- Carries one slot sensor beside a linear stage, clamped to a slotted track. Datum: centre line of the slot, on the track's outer face.
- Track: the face reaches 4.25 mm above and below the datum. Two M3 screws, 16 mm apart, enter it on the datum line.
- Sensor: its underside lies 11.5 mm below the datum and its beam 10 mm out from the face. Its body is 13.6 mm wide. From the beam it reaches 29 mm one way, to its lead, and 10.5 mm the other, where two M3 screws 7 mm apart pass through its ears, 6.5 mm from the beam.
- Some sensors point one way along the track and some the other; one design must serve both.
- Machine bed: 19 mm below the datum. The sensor's nuts and screw ends need up to 3.5 mm under the holder.
- Load: a tug on the lead. 1,500 a year.

A bent angle does this with one fold: one leg lies flat on the track and the other forms a shelf for the sensor. It is 1.5 mm DC01, laser cut, bent and blackened.

- Upright: 17.5 mm high, with two 3.4 mm holes 16 mm apart. It covers the whole face of the track.
- Foot: 18 mm wide, which carries the sensor's full width. The sensor clears the bend's inner radius by 0.2 mm. The foot's underside is 6 mm above the bed, so the nuts fit.
- Length 52 mm, with a pair of sensor holes 22 mm to each side of the middle. The sensor uses either pair, so one piece serves both directions, and its whole body stays on the foot.
- The inner sensor holes end 1.8 mm from the bend. Cut in the flat, they would be pulled oval, so the foot is drilled in a jig after bending.

The model, in build123d:

```python
"""Sensor holder.

The origin is its outer bottom corner at mid-length, on the track's face and 13 mm below the datum.
HOLDER_Z and FLANK_HOLE_Z are heights above the machine bed.
"""

from build123d import *

THREAD = {2.5: (0.45, 2.05, 2.9), 3: (0.5, 2.5, 3.4), 4: (0.7, 3.3, 4.5), 5: (0.8, 4.2, 5.5), 6: (1, 5, 6.6)}
RAIL_W = 84
FLANK_HOLE_Z = 19
TRACK_T = 6
TRACK_X = -RAIL_W / 2 - TRACK_T
SLOT_SCREW_Y = 8
HOLDER_L, HOLDER_T, HOLDER_W = 52, 1.5, 18
HOLDER_Z = (6, 23.5)
HOLDER_HOLE_Y = 22
SENSOR_X = -58
SENSOR_HOLE_X = 3.5
UNDER = (Align.CENTER, Align.CENTER, Align.MAX)


def blind_hole(d, depth):
    Cylinder(d / 2, depth, align=UNDER, mode=Mode.SUBTRACT)


def bent_angle(leg_x, leg_z, thickness):
    """A sheet angle with its outer corner at the origin and legs along -x and +z, bent at one thickness."""
    with BuildSketch() as section:
        Polygon((0, 0), (0, leg_z), (-thickness, leg_z), (-thickness, thickness), (-leg_x, thickness), (-leg_x, 0), align=None)
        fillet(section.vertices().sort_by_distance((0, 0))[0], 2 * thickness)
        fillet(section.vertices().sort_by_distance((-thickness, thickness))[0], thickness)
    return section.sketch


with BuildPart() as holder:
    extrude(Plane.XZ * bent_angle(HOLDER_W, HOLDER_Z[1] - HOLDER_Z[0], HOLDER_T), amount=HOLDER_L / 2, both=True)
    with Locations((SENSOR_X - TRACK_X, 0, HOLDER_T)):  # the sensor goes at either end
        with GridLocations(2 * SENSOR_HOLE_X, 2 * HOLDER_HOLE_Y, 2, 2):
            blind_hole(THREAD[3][2], HOLDER_T)
    with Locations(*[Plane((0, s * SLOT_SCREW_Y, FLANK_HOLE_Z - HOLDER_Z[0]), z_dir=(1, 0, 0)) for s in (1, -1)]):
        blind_hole(THREAD[3][2], HOLDER_T)

result = holder.part
```
